Please design the permanent closure for the oil filling hole of a capacitor cell. It goes in last, after the cell has been dried under vacuum and filled, and nobody opens it again.

The hole is 4.1 mm across, in a flat lid of 0.6 mm terne-plated steel. Taking the lid's top face as datum, an internal moulding lies 2.6 mm below the hole, so stay clear of that. Beside the hole stands a terminal insulator of 9.5 mm radius, its axis 15 mm from yours. Live lugs pass 21.6 mm above the lid and need 8 mm of air, so keep below 13 mm.

The joint must stay oil-tight at about 60 °C and in any position during shipping. In a failing cell it must hold until the cell disconnects itself, at an estimated 5 bar. By then the lid has yielded and bulged, and the outer terminals have risen 4 mm. Volume is 12,000 a year.

Terne plate takes solder well, so a soldered plug gives a permanent, oil-tight joint without a thread or gasket. Solder alone would have to bridge a 4.1 mm opening above the oil. A 3.9 mm stem leaves only a 0.1 mm gap all round for it to fill.

The plug is copper, cold headed from wire and tinned so that it wets quickly. The head, 8 mm across and 1.2 mm high, takes about 4.8 mm of the 3.9 mm wire. That is 1.2 diameters, which one blow can upset.

The head laps the lid by nearly 2 mm all round and stays 1.5 mm from the terminal insulator. At 5 bar the oil pushes on the hole with 0.5 MPa x 13.2 mm² = 6.6 N, which is little for 37 mm² of solder under the head. The bulging lid loads this solder far more, as it bends and stretches under the stiff head, and the sum leaves that out. Whether the joint holds is therefore still open: before release, pump up some soldered cells until they disconnect, and look for oil at the plug.

The stem is 2 mm long. It passes through the lid to centre the plug and ends 0.6 mm above the moulding. The head's top edge is rounded to 0.8 mm.

The part in FreeCAD (millimetres):

```python
"""Fill plug."""

import FreeCAD as App
import Part
from FreeCAD import Vector

PLUG_D = 8
PLUG_H = 1.2
PLUG_R = 0.8
PLUG_STEM_D = 3.9
PLUG_STEM_L = 2

head = Part.makeCylinder(PLUG_D / 2, PLUG_H)
top_edges = [
    e for e in head.Edges
    if isinstance(e.Curve, Part.Circle) and abs(e.CenterOfMass.z - PLUG_H) < 1e-6
]
head = head.makeFillet(PLUG_R, top_edges)
stem = Part.makeCylinder(PLUG_STEM_D / 2, PLUG_STEM_L, Vector(0, 0, -PLUG_STEM_L))
plug = head.fuse(stem).removeSplitter()

result = plug
Part.show(result)
```
